Rain must stay out of a barbecue thermometer's head, under its window. One ring does it, and also holds the dial down and keeps the glass centred.

Heights are from the case's ledge, which is flat between radii 28.6 and 33.0.

- Dial brim on the ledge: 0.5 mm thick, outer radius 30.2.
- Peg on the ledge, in a notch in the brim: 1.6 mm across, 0.45 mm high, centred at radius 29.5.
- Glass disc: 64 mm across, 2 mm thick, underside fixed at 2.9 mm once the head is closed.
- Cover above: its sloping underside is 4.7 mm up at radius 33.5, and lower further out.
- The window shows everything inside radius 26.4; the ring should stay out of sight from straight ahead.
- The closing force is about 250 N, and stack heights scatter by about 0.3 mm either way.
- -20 °C to about 250 °C, outdoors for years.
- 100,000 a year.

Silicone is the common rubber that bears this heat; it needs a heat-stabilised grade, and will still take some set near 250 °C.

A flat ring would need far more force than 250 N to take up the scatter. So a 2.6 mm web carries two round beads of 1 mm radius, 3.6 mm high in all. Closing takes 0.7 mm off: 19% at the outer bead, radius 30.9, which seals glass to case beyond the dial, and 23% at the inner one, radius 28.6, which presses on the brim. That takes about 250 N in silicone of 40 Shore A, so order that hardness; a harder grade needs more force.

The underside is stepped 0.5 mm deep inside radius 30.4, to fit over the brim with 0.2 mm of room, and round the peg with 0.1 mm. An outer wall, 1.5 mm thick and 4.4 mm high, stands round the glass and centres it; its top corner is rounded under the sloping cover. The bore, at 27.6 mm radius, is hidden behind the window's edge.

It is compression moulded and parted at its underside, so flash stays off the beads.

The model, in FreeCAD:

```python
"""Gasket. Its outer bead seals the window to the case, its inner one clamps the dial's brim, and its wall centres the glass."""

import math

import FreeCAD as App
import Part
from FreeCAD import Vector

SHEET = 0.5  # thickness of the dial's brim, and so the depth of the step
GLASS_D = 64
GASKET_T = 3.6
GASKET_R, GASKET_WALL, GASKET_H = 27.6, 1.5, 4.4
BEAD, SEAL_R = 1, 30.9  # radius of the two beads, and the circle of the outer one
BRIM_R = 30.2
REBATE_R = BRIM_R + 0.2  # the gasket steps over the brim, which centres it

web, outside = GASKET_T - BEAD, GLASS_D / 2 + GASKET_WALL
rounding = GASKET_WALL / 2
bulge = rounding * (1 - math.sqrt(0.5))


def line(*points):
    return Part.makePolygon([Vector(r, 0, z) for r, z in points])


def arc(*points):
    return Part.Arc(*[Vector(r, 0, z) for r, z in points]).toShape()


profile = Part.Wire([
    line(
        (GASKET_R, web),
        (GASKET_R, SHEET),
        (REBATE_R, SHEET),
        (REBATE_R, 0),
        (outside, 0),
        (outside, GASKET_H - rounding),
    ),
    arc(
        (outside, GASKET_H - rounding),
        (outside - bulge, GASKET_H - bulge),
        (outside - rounding, GASKET_H),
    ),
    line(
        (outside - rounding, GASKET_H),
        (GLASS_D / 2, GASKET_H),
        (GLASS_D / 2, web),
        (SEAL_R + BEAD, web),
    ),
    arc((SEAL_R + BEAD, web), (SEAL_R, web + BEAD), (SEAL_R - BEAD, web)),
    line((SEAL_R - BEAD, web), (GASKET_R + 2 * BEAD, web)),
    arc((GASKET_R + 2 * BEAD, web), (GASKET_R + BEAD, web + BEAD), (GASKET_R, web)),
])
gasket = Part.Face(profile).revolve(Vector(0, 0, 0), Vector(0, 0, 1), 360)

result = gasket
Part.show(result)
```
